The middle of a 60 mm square servo motor holds the stator, sheds its heat and keeps two end shields 44 mm apart. From the front face, with x and y from the axis, the wound stack is 55.09 mm across and lies at 8.5 to 33.5 mm, to be gripped up to 120 °C; the shields' spigots are 53.46 mm (front) and 54.96 mm (rear), 1.5 mm long; M3 tie screws pass at (26.5, 16) and its three quarter-turns, a 2 x 8 mm pin enters each end at (16, 26.5), and M4 mounting screws with 7 mm heads are driven from behind on a 70 mm circle at the corners. Through the underside pass an 8 mm board tongue at 40 mm, two M2.5 screws at 27 mm, 12 mm either side of centre, and an M3 earth screw at 37 mm, 9.7 mm off centre; 5,000 a year.

The section is the same from end to end and the bore must be parallel, so this is a sawn extrusion in 6063, with no draft to machine away.

The stack enters from the rear, shrunk into a 55 mm bore against a 0.75 mm ledge at 8.5 mm. Aluminium outgrows steel by about 11.5 millionths per degree, so the 0.09 mm of grip lasts for 0.09 / (55 x 0.0000115) = 142 K of heating, to about 160 °C.

A flute at each corner clears the mounting screws' heads and still leaves 3.1 mm of wall; the flats have 2.5 mm. The tie holes keep at least 1.5 mm all round, except that one passes an M2.5 hole in the underside at 1 mm. The screws under the motor sit off centre, where the wall has grown to over 4 mm and can hold a thread.

An 8.3 mm notch, open to the rear, guides the tongue and so clocks the stator. The housing is anodised, but its end faces, bores and holes stay bare to carry earth to the shields. Two sides have fine grooves.

The model, in FreeCAD:

```python
"""Stator housing, with z = 0 at its front face and its underside toward -Y. Constants ending in _X, and the first value of EARTH_AT, run along the motor from the gearbox's output axis, 69.5 mm ahead of that face."""

import FreeCAD as App
import Part
from FreeCAD import Vector
from math import cos, radians, sin, sqrt, tan

EDGE = 0.3
CLEARANCE = {2.5: 2.9, 3: 3.5, 4: 4.5, 6: 6.6}
DRILL_POINT = 140
CASE_END = 40
FLANGE_FACE = 15
ADAPTER = 7
ADAPTER_X = CASE_END + FLANGE_FACE
FRAME = 60
FLAT = 19.3
FLUTE_R = 8
FRAME_EDGE_R = 2
MOTOR_FLANGE = 7.5
STATOR_HOUSING = 44
MOTOR_X = ADAPTER_X + ADAPTER
STATOR_HOUSING_X = MOTOR_X + MOTOR_FLANGE
CORNER_SCREW = 3
TIE_AT = (26.5, 16)
SERRATION_AT, SERRATION_PITCH, SERRATIONS, SERRATION = 12.5, 0.8, 6, (0.7, 0.06)
FRONT_SPIGOT_D = 53.5
NOTCH = 8.3
NOTCH_X = 107.3
NOTCH_R = 2
FRAME_PIN, FRAME_PIN_AT, FRAME_PIN_HOLE = (2, 8), TIE_AT[::-1], 4.5  # ISO 8752, in bare holes: one clocks each end shield and bonds it to earth
STATOR_D = 55
STATOR_X = 78
OUTLET_X = 100
OUTLET_SCREW = 2.5
OUTLET_SCREW_AT = (-3.5, 12)
EARTH_AT = (106.5, -9.7)
EARTH_SCREW = 3


def polar(radius, angle):
    return radius * cos(radians(angle)), radius * sin(radians(angle))


def turned_by(point, angle):
    c, s = polar(1, angle)
    return point[0] * c - point[1] * s, point[0] * s + point[1] * c


def pinwheel(point):
    return [turned_by(point, angle) for angle in range(0, 360, 90)]


TIE_POINTS = pinwheel(TIE_AT)
OUTLET_SCREW_POINTS = [(OUTLET_SCREW_AT[0], side * OUTLET_SCREW_AT[1]) for side in (-1, 1)]


def outline(corners):
    """A face through corners (x, y) or, at right angles, (x, y, radius)."""
    bends = []
    for k, (x, y, *radius) in enumerate(corners):
        corner = Vector(x, y, 0)
        if not radius:
            bends.append((corner,))
            continue
        before, after = [
            (Vector(other[0], other[1], 0) - corner).normalize() * radius[0]
            for other in (corners[k - 1], corners[(k + 1) % len(corners)])
        ]
        bends.append((corner + before, corner + (before + after) * (1 - sqrt(0.5)), corner + after))
    edges = []
    for k, bend in enumerate(bends):
        edges.append(Part.LineSegment(bends[k - 1][-1], bend[0]).toShape())
        if len(bend) == 3:
            edges.append(Part.Arc(*bend).toShape())
    return Part.Face(Part.Wire(edges))


def point_length(diameter):
    return diameter / 2 / tan(radians(DRILL_POINT / 2))


def frame_corners():
    """The motor's section: a square with a flute at each corner for the mounting screws."""
    half = FRAME / 2
    width, depth = SERRATION
    lines = [sign * (SERRATION_AT + k * SERRATION_PITCH) for sign in (-1, 1) for k in range(SERRATIONS)]
    grooves = [point for y in sorted(lines) for point in ((half, y - width / 2), (half - depth, y), (half, y + width / 2))]
    flute = [(half, FLAT, FRAME_EDGE_R), (FLAT, FLAT, FLUTE_R), (FLAT, half, FRAME_EDGE_R)]
    return [(*turned_by(corner, angle), *corner[2:]) for angle in range(0, 360, 90) for corner in (grooves if angle % 180 == 0 else []) + flute]


def pin_hole(z, way):
    """For a frame pin, drilled from the face at z along way"""
    radius, along = FRAME_PIN[0] / 2, Vector(0, 0, way)
    start = Vector(*FRAME_PIN_AT, z)
    return [
        Part.makeCylinder(radius, FRAME_PIN_HOLE, start, along),
        Part.makeCone(radius, 0, point_length(FRAME_PIN[0]), start + along * FRAME_PIN_HOLE, along),
    ]


STATOR_SHOULDER = STATOR_X - STATOR_HOUSING_X
UNDERSIDE_HOLES = [(OUTLET_X + x, y, OUTLET_SCREW) for x, y in OUTLET_SCREW_POINTS] + [(*EARTH_AT, EARTH_SCREW)]  # place along the motor from the output axis, place across it, diameter

housing = outline(frame_corners()).extrude(Vector(0, 0, STATOR_HOUSING))
housing = housing.cut([Part.makeCylinder(CLEARANCE[CORNER_SCREW] / 2, STATOR_HOUSING, Vector(x, y, 0)) for x, y in TIE_POINTS])

housing = housing.cut([
    Part.makeCylinder(FRONT_SPIGOT_D / 2, STATOR_SHOULDER),
    Part.makeCylinder(STATOR_D / 2, STATOR_HOUSING - STATOR_SHOULDER, Vector(0, 0, STATOR_SHOULDER)),
    Part.makeCone(STATOR_D / 2, STATOR_D / 2 + EDGE, EDGE, Vector(0, 0, STATOR_HOUSING - EDGE)),
])

underside = [
    Part.makeCylinder(d / 2, FRAME / 2, Vector(y, 0, x - STATOR_HOUSING_X), Vector(0, -1, 0))
    for x, y, d in UNDERSIDE_HOLES
]
z0, z1 = NOTCH_X - STATOR_HOUSING_X, STATOR_HOUSING + NOTCH
notch = outline([(x, z, NOTCH_R) for x, z in ((-NOTCH / 2, z0), (NOTCH / 2, z0), (NOTCH / 2, z1), (-NOTCH / 2, z1))])
notch.Placement = App.Placement(Vector(0, 0, 0), App.Rotation(Vector(1, 0, 0), 90))
underside.append(notch.extrude(Vector(0, -FRAME / 2, 0)))
housing = housing.cut(underside)

housing = housing.cut(pin_hole(0, 1) + pin_hole(STATOR_HOUSING, -1))

result = housing
Part.show(result)
```
